We need the cross beam of a fast gantry. It carries an 8.5 kg head that travels 600 mm along it, to 130 mm from the front dowel, while the whole beam is accelerated sideways at up to 30 m/s². Only the rear seat drives it; the front one slides freely. It may bend 1.5 mm under that.

It rests on two flat seats, 64 mm wide, with 5 mm dowels at their middles, 916 mm apart. Datum is the line through the dowels, at seat level. Around each dowel are M8 threads at (-9, ±23), (9, ±23) and (22, 0) mm, across and along the beam; they must be reached from above.

The head rides on two rails, 15 mm wide and 850 mm long, 87 mm apart in height, with M4 screws at 60 mm pitch. Their seats face sideways, 32 mm from the datum, centred 55 mm up. Between them runs a ball screw, 12 mm from the datum, whose housings and motor are 60 mm wide and have feet 32 mm behind its axis. The motor's housing takes M5 screws 66 and 93 mm from the rear dowel and 5 mm dowels 116 mm from it; the far housing takes M5 screws 80 mm from the front dowel. All lie 22.5 mm above and below the axis. Behind the screw sit two limit switches, 169 mm from the rear dowel and 113 mm from the front one, each with M3 screws 10 mm above and below the axis and a 9 mm cable hole between them. A cable clamp stands on top at mid-length, with M3 screws 24 mm behind the datum and 12 mm in front of it. The head's shelf passes 120 mm above the seats. The gantries face each other, and both motors are at the back. Output is 400 beams a year.

The rails want two stiff edges and the screw wants room between them, which makes a channel. It is 110 mm high, with a 12 mm web and 23 mm flanges; the 64 mm gap takes the 60 mm drive. At 400 a year an extruded aluminium profile pays. A solid bar of this size would weigh 19 kg, about twice the profile.

Pockets 15 mm deep in both flanges take out a further 1.8 kg. Through them, sideways I is about 1.34 x 10⁶ mm⁴. Held at the rear only, the beam bends 255 x 786³/(3 x 69,000 x 1.34 x 10⁶) = 0.45 mm under the head's 255 N. Its own 12 kg, with rails and screw, adds at most 360 x 916³/(8 x 69,000 x 1.34 x 10⁶) = 0.37 mm.

For 65 mm at each end the top flange is cut away and the web slopes down, so a key reaches the foot screws from above. The lower rail seat has a 1 mm shoulder; the upper rail is set parallel to it. The drive's holes are at both ends, so one beam serves either gantry.

The model, in build123d:

```python
"""Beam. It has the drive's holes at both ends, and so serves either hand.

x runs across the beam toward the head, y along it from its middle, and z up from half its height; the datum line lies at x = -130, z = -55.
"""

import math
from build123d import *

RIGHT = (1, 0, 0)
LEFT = (-1, 0, 0)
UP = (0, 0, 1)
DOWN = (0, 0, -1)
SIDES = (-1, 1)
CUT = Mode.SUBTRACT
CLEARANCE = {2.5: 2.9, 3: 3.4, 4: 4.5, 5: 5.5, 6: 6.6, 8: 9, 10: 11}  # ISO 273 medium
COUNTERBORE = {3: 6.5, 4: 8, 5: 9.5, 6: 11, 8: 15}
LEAD_IN = 0.4
PRESS = 0.02
DOWEL_D, DOWEL_L = 5, 16  # ISO 2338
DOWEL_FIT, DOWEL_DEEP, DOWEL_SLOT = DOWEL_D + 0.03, DOWEL_L / 2 + 2, 4  # in the piece that is set on them
RAILS = {20: (20, 17.5, 5, 30, 4.6, 44, 77.5, 50.5, 36, 32, 5, 6),
         15: (15, 15, 4, 28, 4.3, 34, 61.4, 39.4, 26, 26, 4, 5),
         9: (9, 6, 3, 10, 2, 20, 21.5, 12, 0, 15, 3, 3.5)}
RAIL_PITCH, RAIL_SHOULDER = 60, 1
X_REACH = 600
X_OVERLAP = 50
OVERTRAVEL = 6  # X and Y work to within so much of their bumpers; the limit switches trip half way, and 8 of each bumper may be squeezed before anything else meets
SLOW_DOWN = 110  # on X a second switch trips so far before each bumper, and leaves room to brake from full speed
TRIPS = {"X": (OVERTRAVEL / 2, SLOW_DOWN), "Y": (OVERTRAVEL / 2,)}
X_END = X_REACH + OVERTRAVEL
FRONT_RAIL_Y = -490
REAR_RAIL_Y = 426
NUT_FLANGE_T = 10
BRACKET_L = 40
HOUSING_BOLTS = [(x, s * 22.5) for x in (35, 62) for s in SIDES]
HOUSING_DOWELS = [(12, s * 22.5) for s in SIDES]
COVER_T = 6
BUMPER_L = 22
END_BLOCK_LIP = 5
SWITCH_BOLT = 10
SWITCH_WAY = 9
NUT_NEAR = COVER_T + BUMPER_L + NUT_FLANGE_T + BRACKET_L / 2
Y_RANGE = (-360, 240)
BEAM_X, BEAM_WEB, BEAM_FLANGE, BEAM_H = (-162, -98), 12, 23, 110
BEAM_MID_Y = (FRONT_RAIL_Y + REAR_RAIL_Y) / 2
BEAM_FOOT_Y = (REAR_RAIL_Y - FRONT_RAIL_Y) / 2
BEAM_HALF, BEAM_STEP = BEAM_FOOT_Y + 32, 65
BEAM_BOLTS, BEAM_DOWEL = [*[(x, s * 23) for x in (-139, -121) for s in SIDES], (-108, 0)], (-130, 0)  # the screws must hold the beam square against 365 N m at the rear seat
BEAM_POCKET, BEAM_POCKET_PITCH, BEAM_POCKETS = (32, 90, 15), 102, 8
Y_RAIL_HOLES = 14
Y_RAIL_OFF = (BEAM_H - BEAM_FLANGE) / 2
STROKE = {"X": X_END + X_OVERLAP, "Y": Y_RANGE[1] - Y_RANGE[0]}
THREAD_L = {axis: NUT_NEAR + stroke + BRACKET_L / 2 + BUMPER_L + END_BLOCK_LIP for axis, stroke in STROKE.items()}
END_BOLT = {axis: -3 - length for axis, length in THREAD_L.items()}
LIMITS = {axis: [x for trip in TRIPS[axis] for x in (BRACKET_L / 2 - NUT_NEAR - trip, END_BLOCK_LIP + BUMPER_L + trip - length)] for axis, length in THREAD_L.items()}
LOOP_BOLT = 18
BEAM_POCKET_X = BEAM_X[0] + 26


def block(x, y, z, mode=Mode.ADD):
    with Locations((sum(x) / 2, sum(y) / 2, sum(z) / 2)):
        Box(abs(x[1] - x[0]), abs(y[1] - y[0]), abs(z[1] - z[0]), mode=mode)


def about(middle, size):
    return middle - size / 2, middle + size / 2


def bosses(d, length, points, way, mode=Mode.ADD):
    with Locations(*[Plane(p, z_dir=way) for p in points]):
        Cylinder(d / 2, length, align=(Align.CENTER, Align.CENTER, Align.MIN), mode=mode)


def holes(d, depth, points, way):
    bosses(d, depth, points, way, CUT)


def counterbores(m, sink, depth, points, way):
    holes(COUNTERBORE[m], sink, points, way)
    holes(CLEARANCE[m], depth, points, way)


def seats(d, depth, points, way):
    """Bores with a lead-in chamfer."""
    holes(d, depth, points, way)
    with Locations(*[Plane(p, z_dir=way) for p in points]):
        Cone(d / 2 + LEAD_IN, d / 2, LEAD_IN, align=(Align.CENTER, Align.CENTER, Align.MIN), mode=CUT)


def dowel_holes(points, way):
    """Reamed, and ending in the drill's point. The dowels are pressed half way into the piece that carries the other."""
    d, depth = (DOWEL_D - PRESS, DOWEL_L / 2) if way in (DOWN, LEFT) else (DOWEL_FIT, DOWEL_DEEP)
    seats(d, depth, points, way)
    with Locations(*[Plane(p, z_dir=way).offset(depth) for p in points]):
        Cone(d / 2 - 0.1, 0, 0.3 * (d - 0.2), align=(Align.CENTER, Align.CENTER, Align.MIN), mode=CUT)


def dowel_pair(first, second):
    """In an underside: a hole, and a slot that points at it, so that the dowels' distance may scatter."""
    half = (Vector(second) - Vector(first)).normalized() * DOWEL_SLOT / 2
    dowel_holes([first], UP)
    slots(DOWEL_FIT, [[tuple(Vector(second) + half * s)[:2] for s in SIDES]], at_z(second[2]), DOWEL_DEEP)


def prism(corners, plane, amount, mode=Mode.ADD):
    """An outline, drawn along the plane's normal; a corner's third number is its radius."""
    with BuildSketch(plane) as outline:
        Polygon(*[c[:2] for c in corners], align=None)
        for corner in corners:
            if len(corner) > 2 and corner[2]:
                fillet(outline.vertices().sort_by_distance((*corner[:2], 0))[0], corner[2])
    extrude(outline.sketch, amount, dir=plane.z_dir, mode=mode)


def pads(w, h, r, points, plane, amount, mode=Mode.ADD):
    with BuildSketch(plane) as outline:
        with Locations(*points):
            RectangleRounded(w, h, r)
    extrude(outline.sketch, amount, dir=plane.z_dir, mode=mode)


def pockets(w, h, r, points, plane, amount):
    pads(w, h, r, points, plane, amount, CUT)


def slots(width, ends, plane, amount):
    with BuildSketch(plane) as outline:
        for a, b in ends:
            with Locations(((a[0] + b[0]) / 2, (a[1] + b[1]) / 2)):
                SlotCenterToCenter(math.dist(a, b), width, rotation=math.degrees(math.atan2(b[1] - a[1], b[0] - a[0])))
    extrude(outline.sketch, amount, dir=plane.z_dir, mode=CUT)


def at_x(x):
    return Plane.YZ.offset(x)


def at_y(y):
    """Drawn in x and z; its normal points to the front."""
    return Plane.XZ.offset(-y)


def at_z(z):
    return Plane.XY.offset(z)


def row(count, pitch, middle=0):
    return [middle + (k - (count - 1) / 2) * pitch for k in range(count)]


def switch_bolts(axis):
    return [(x, s * SWITCH_BOLT) for x in LIMITS[axis] for s in SIDES]


def beam_section():
    """The channel across x and z, its open side toward the head."""
    back, face, web, h = BEAM_X[0], BEAM_X[1] + RAIL_SHOULDER, BEAM_X[0] + BEAM_WEB, BEAM_H / 2
    return [(back, -h), (face, -h), (face, BEAM_FLANGE - h), (web, BEAM_FLANGE - h), (web, h - BEAM_FLANGE), (face, h - BEAM_FLANGE), (face, h), (back, h)]


h, shoulder = BEAM_H / 2, Y_RANGE[1] + NUT_NEAR - BEAM_MID_Y
with BuildPart() as beam:
    prism(beam_section(), at_y(BEAM_HALF), 2 * BEAM_HALF)
    block((BEAM_X[1], BEAM_X[1] + RAIL_SHOULDER), about(0, 2 * BEAM_HALF), (-Y_RAIL_OFF - RAILS[15][0] / 2, h), CUT)
    for s in SIDES:
        prism([(s * BEAM_HALF, BEAM_FLANGE - h + 4), (s * BEAM_HALF, h), (s * (BEAM_HALF - BEAM_STEP), h), (s * (BEAM_HALF - BEAM_STEP), h - BEAM_FLANGE - 4, 10)], at_x(BEAM_X[0]), BEAM_X[1] - BEAM_X[0], CUT)
        pockets(*BEAM_POCKET[:2], 8, [(BEAM_POCKET_X, y) for y in row(BEAM_POCKETS, BEAM_POCKET_PITCH)], at_z(s * h), -s * BEAM_POCKET[2])
    holes(4, 14, [(BEAM_X[1], y, s * Y_RAIL_OFF) for s in SIDES for y in row(Y_RAIL_HOLES, RAIL_PITCH)], LEFT)
    holes(3, 10, [(BEAM_POCKET_X + s * LOOP_BOLT, 0, h) for s in SIDES], DOWN)
    for d, points in ((5, [*HOUSING_BOLTS, *[(END_BOLT["Y"], z) for _, z in HOUSING_BOLTS[:2]]]), (3, switch_bolts("Y")), (SWITCH_WAY, [(x, 0) for x in LIMITS["Y"]])):
        holes(d, BEAM_WEB, [(BEAM_X[0], s * (shoulder + x), z) for s in SIDES for x, z in points], RIGHT)
    counterbores(8, 10, BEAM_FLANGE, [(x, s * BEAM_FOOT_Y + y, BEAM_FLANGE - h) for s in SIDES for x, y in BEAM_BOLTS], DOWN)
    dowel_pair(*[(BEAM_DOWEL[0], s * BEAM_FOOT_Y, -h) for s in SIDES])
    dowel_holes([(BEAM_X[0] + BEAM_WEB, s * (shoulder + x), z) for s in SIDES for x, z in HOUSING_DOWELS], LEFT)

result = beam.part
```
